A drone's skid is made of tubes, 20 outside and 17 inside, that meet end to end in line. Design what joins two of them permanently.

Measured from the middle of the joint, the tube ends stand 1 mm away on either side. Each tube has a level 3 mm hole across it, 25 from the middle. A rubber cuff with a 19.4 bore is stretched over the joint, so nothing may stand out beyond the tubes.

In a hard landing the ground pushes up with 280 N, 111 mm from the joint: 31 N m of bending in the upright plane. The skid lies in wet grass. 800 a year.

With the outside taken by the cuff, the joint has to go inside the tubes. It should be about as strong in bending as they are: a 20 x 17 tube has 375 mm³ and sees 83 MPa at 31 N m.

A spigot of 16.8 outside and 12 inside has 344 mm³, so 90 MPa. It is turned from 6061-T6 tube, which saves drilling a long bore, and anodised. The 0.1 mm all round is the bond line for epoxy.

Each end reaches 50 mm into its tube, about three diameters, which spreads the bending over a long seat and keeps the pressure at the tube's edge low. A bead in the middle, 20 across and 2 wide, fills the gap flush and sets how deep both tubes go.

The 3 mm cross holes take spring pins that hold the parts while the glue sets, and after. They lie level, in the neutral plane, so they cost hardly any strength.

The model, in CadQuery:

```python
"""Skid spigot. Bonded and pinned into both tubes, which run along z, it is nearly as strong in bending as they are. The pins lie level, in the neutral plane."""

import cadquery as cq

SIDES = (1, -1)
LEAD_IN = 0.5
CROSS_PIN_D = 3  # ISO 8752 spring pins, in jig-drilled holes, place and clock the frame's fittings
LEG_D = 20
SPIGOT_D, SPIGOT_BORE, SPIGOT_REACH, SPIGOT_BEAD, SPIGOT_PIN = 16.8, 12, 50, 1, 25  # inside each splice; from its middle

SPIGOT_END = SPIGOT_BEAD + SPIGOT_REACH

bead = cq.Workplane("XY").cylinder(2 * SPIGOT_BEAD, LEG_D / 2)

spigot = (
    cq.Workplane("XY")
    .cylinder(2 * SPIGOT_END, SPIGOT_D / 2)
    .faces("|Z")
    .edges()
    .chamfer(LEAD_IN)
    .union(bead)
    .faces(">Z")
    .workplane(origin=(0, 0, SPIGOT_END))
    .hole(SPIGOT_BORE)
    .copyWorkplane(cq.Workplane("YZ", origin=(SPIGOT_D / 2, 0, 0)))
    .pushPoints([(0, side * SPIGOT_PIN) for side in SIDES])
    .hole(CROSS_PIN_D)
)

result = spigot
```
